Joins a robot's shoulder gear, its motor and the column. Datum: the gear's seating face, z = 0, up toward the gear.

- Column: shelf at z = 2, bore 100 mm below it and 134 mm above. Eight M4 threads on a 121 mm circle from 22.5°, and a 4 mm pin at 0°, 60.5 mm out.
- Gear: 85 mm body with 16 M4 threads on a 77 mm circle from 11.25°. An O-ring of 68 mm bore seals on the datum face. A turning ring, 110 mm across, starts at z = 12.
- Motor housing: 96 mm rim, joint at z = -14, four M3 screws on a 90 mm circle at 45, 135, 225 and 292.5°.
- Shaft: 40 mm, with a 40 × 52 × 7 bearing from z = -14 and a 40 × 47 × 4 grease seal above it.
- Load: 98 N m peak torque, about 60 N m tilting.
- 1,000 a year.

Gear, bearing and motor must share one axis, so their seats are turned in one piece of 6061-T6. The screw holes are drilled afterwards.

A 132 mm rim, 9 mm thick, rests on the shelf, and a 99.96 mm spigot centres it. The rim ends at z = 11, 1 mm under the turning ring. The gear sits in an 85 mm pilot 4 mm deep. Above that the bore opens to 87 mm.

The 14 mm web holds the bearing, the seal and a 1.5 mm lip that stops the seal. The bearing seat is 52.03 mm, for bonding: 50 K of warming opens aluminium about 0.03 mm more than the steel ring, which would loosen a light press fit.

The gear screws sit in 5 mm deep counterbores, so the motor housing can cover their heads. At 98 N m each of the 16 carries 98 / 0.0385 / 16 = 159 N across the joint. A 4.2 mm hole over the column's pin lets the flange go on one way only.

The model, in build123d:

```python
"""J1 motor flange. Carries the gear on one face and the motor's front bearing and seal in the other."""

import math
from typing import NamedTuple
from build123d import *

FIT, LEAD_IN = 0.04, 0.5  # play of a spigot, taken off the shaft; chamfer of mouths and ends
SEAT_PLAY = 0.03
PITCH = {2.5: 0.45, 3: 0.5, 4: 0.7, 5: 0.8, 10: 1.5}
CLEARANCE = {2.5: 2.9, 3: 3.4, 4: 4.5, 5: 5.5, 10: 11}
COUNTERBORE = {3: 6.5, 4: 8, 5: 10, 10: 18}
DRILL_POINT = 140
SHELF_BORE = 100
GEAR_DECK = 10  # wall of the arm that the gear turns, under its screw heads; not a size of this flange


class Swivel(NamedTuple):
    name: str
    size: int  # hollow strain wave unit
    ring: float  # its output ring: diameter, start, end, bolt circle, O-ring
    ring_from: float
    height: float
    ring_circle: float
    ring_seal: float
    spline: float  # its circular spline: diameter, bolt circle, O-ring
    spline_circle: float
    spline_seal: float
    thread: int
    cam: float  # its wave generator
    journal: float  # front bearing seat of the rotor shaft
    bore: float  # of rotor shaft and wave generator
    stator: float  # frameless motor: diameters, length of the stack
    rotor: float
    stack: float
    guard: float  # seat of the cable guard, and the harness's way through it
    way: float
    spigot: float  # motor flange: spigot, rim and where it starts, bolt circle
    rim: float
    rim_z: tuple
    rim_circle: float

    housing = property(lambda j: j.stator + 6)
    housing_flange = property(lambda j: j.stator + 20)
    housing_circle = property(lambda j: j.stator + 14)
    rear_journal = property(lambda j: j.journal - 5)
    rotor_seat = property(lambda j: j.journal - 2)
    encoder_seat = property(lambda j: j.journal - 6)
    encoder = property(lambda j: j.journal + 22)
    encoder_circle = property(lambda j: j.journal + 14)
    encoder_pilot = property(lambda j: j.journal + 7)
    hub = property(lambda j: j.journal + 5)
    cam_circle = property(lambda j: (j.journal + j.bore) / 2)
    lead_r = property(lambda j: j.stator / 2 - 5.5)
    stack_end = property(lambda j: STACK_Z - j.stack)
    rear_wall = property(lambda j: j.stack_end - WINDING - 4)
    rear_bearing = property(lambda j: j.rear_wall - BEARING_W)
    housing_end = property(lambda j: j.rear_wall - REAR_WALL)
    encoder_end = property(lambda j: j.housing_end - ENCODER_H)
    guard_end = property(lambda j: j.encoder_end - 4)
    guard_seat = property(lambda j: j.height + GEAR_DECK)


J1 = Swivel("J1", size=25, ring=110, ring_from=12, height=34, ring_circle=102, ring_seal=92, spline=85, spline_circle=77, spline_seal=68,
            thread=4, cam=61, journal=40, bore=30, stator=76, rotor=48, stack=26, guard=28, way=25,
            spigot=SHELF_BORE, rim=132, rim_z=(2, 11), rim_circle=121)
SPLINE_SCREWS = 16
RIM_SCREWS = 8
CLOCK_HOLE = 4.2
MOTOR_SCREW_ANGLES = (45, 135, 225, 292.5)  # uneven, so that the motor housing goes on one way only
FLANGE_T = 14
PILOT_H = 4
RECESS = 2
STACK_Z = -25
WINDING = 8
REAR_WALL = 11
ENCODER_H = 14
BEARING_RISE, BEARING_W = 12, 7  # 68 series: outside less bore, width
SEAL_RISE = 7
SEAL_LIP = 1.5


def polar(radius, angle, x=0):
    return x + radius * math.cos(math.radians(angle)), radius * math.sin(math.radians(angle))


def bolt_circle(diameter, count, start=0, x=0):
    return [polar(diameter / 2, start + 360 * k / count, x) for k in range(count)]


def slope(degrees):
    return math.tan(math.radians(degrees))


def steps(start, *lands, inside=False, edge=LEAD_IN):
    """Lathe contour as (diameter, z), from start through lands of (diameter, to z), with a chamfer on each free corner."""
    way, points = -1 if inside else 1, []
    for k, (d, end) in enumerate(lands):
        for z, along, other in ((start, 1, k - 1), (end, -1, k + 1)):
            rise = way * (d - lands[other][0]) / 2 if 0 <= other < len(lands) else 2 * edge
            c = min(edge, 0.6 * rise)
            points += [(d - way * 2 * c, z), (d, z + along * c)][::along] if c > 0 else [(d, z)]
        start = end
    return points


def half_section(outside, inside=()):
    """The sketch of a turned piece, from its two contours."""
    inside = inside or [(0, outside[0][1]), (0, outside[-1][1])]
    with BuildSketch(Plane.XZ) as section:
        Polygon(*[(d / 2, z) for d, z in [*outside, *inside[::-1]]], align=None)
    return section.sketch


class Holes(NamedTuple):
    """Like holes: their mouths, the way out of them, diameter, full depth, and how they are made."""
    mouths: list
    out: tuple
    d: float
    depth: float
    kind: str = "drill"  # drill, flat, tap, ream, sink, or seat: a bored pocket with a lead-in

    @property
    def pilot(self):
        """Diameter and full depth of the drilled hole."""
        if self.kind == "tap":
            return self.d - PITCH[self.d], self.depth + 2 * PITCH[self.d]
        return (round(self.d - 0.2, 1), self.depth + 1) if self.kind == "ream" else (self.d, self.depth)

    def places(self, lift=0):
        """Where screws stand, lift above the mouths."""
        return [Plane(Vector(mouth) + Vector(self.out) * lift, z_dir=self.out).location for mouth in self.mouths]


UP = (0, 0, 1)
DOWN = (0, 0, -1)


def holes(spots, z, out, d, depth, kind="drill"):
    return Holes([(x, y, z) for x, y in spots], out, d, depth, kind)


def drill(table):
    """Cuts every hole of a table out of the part in hand."""
    tools = []
    for hole in table.values():
        core, deep = hole.pilot
        point = [(0, -deep - core / 2 / slope(DRILL_POINT / 2)), (core, -deep)]
        stepped = [*point, (core, -hole.depth), (hole.d, -hole.depth), (hole.d, 0)]
        contour = {"drill": [*point, (hole.d, 0)], "tap": stepped, "ream": stepped, "sink": [(0, -hole.d / 2), (hole.d, 0)],
                   "flat": [(0, -deep), (hole.d, -deep), (hole.d, 0)],
                   "seat": [(0, -deep), (hole.d, -deep), (hole.d, -LEAD_IN), (hole.d + 2 * LEAD_IN, 0)]}[hole.kind]
        with BuildPart(mode=Mode.PRIVATE) as tool:
            with BuildSketch(Plane.XZ):
                Polygon(*[(d / 2, z) for d, z in contour], (0, 0), align=None)
            revolve(axis=Axis.Z)
        tools += [place * tool.part for place in hole.places()]
    if tools:
        add(tools, mode=Mode.SUBTRACT)


def rim_screws(j):
    return bolt_circle(j.rim_circle, RIM_SCREWS, 180 / RIM_SCREWS)


def spline_screws(j):
    return bolt_circle(j.spline_circle, SPLINE_SCREWS, 180 / SPLINE_SCREWS)


def motor_screws(j):
    return [polar(j.housing_circle / 2, angle) for angle in MOTOR_SCREW_ANGLES]


def flange_contours(j):
    low, top = -FLANGE_T - RECESS, max(j.rim_z[1], PILOT_H)
    outside = [(j.spigot - FIT, j.rim_z[0]), (j.rim, j.rim_z[1])]
    inside = [(j.housing_flange, -FLANGE_T), (j.journal + BEARING_RISE + SEAT_PLAY, BEARING_W - FLANGE_T),
              (j.journal + SEAL_RISE, -SEAL_LIP), (j.journal + 3, 0), (j.spline, PILOT_H)]
    if top > PILOT_H:
        inside.append((j.spline + 2, top))
    else:
        outside.append((j.spigot - FIT, top))
    return steps(low, *outside), steps(low, *inside, inside=True, edge=0.4)


def flange_holes(j):
    gear, rim = spline_screws(j), j.rim_z[1] - j.rim_z[0]
    table = {"Gear screws": holes(gear, -FLANGE_T, DOWN, CLEARANCE[j.thread], FLANGE_T + 1),
             "Gear screw heads": holes(gear, -FLANGE_T, DOWN, COUNTERBORE[j.thread], j.thread + 1, "flat"),
             "Motor screws": holes(motor_screws(j), -FLANGE_T, DOWN, 3, 6, "tap"),
             "Rim screws": holes(rim_screws(j), j.rim_z[0], DOWN, CLEARANCE[4], rim + 1),
             "Clocking pin": holes([(j.rim_circle / 2, 0)], j.rim_z[0], DOWN, CLOCK_HOLE, rim + 1)}
    if j is J1:
        table["Rim screw heads"] = holes(rim_screws(j), j.rim_z[1], UP, COUNTERBORE[4], 4, "flat")
    return table


j = J1

with BuildPart() as flange:
    revolve(half_section(*flange_contours(j)), Axis.Z)
    drill(flange_holes(j))

result = flange.part
```
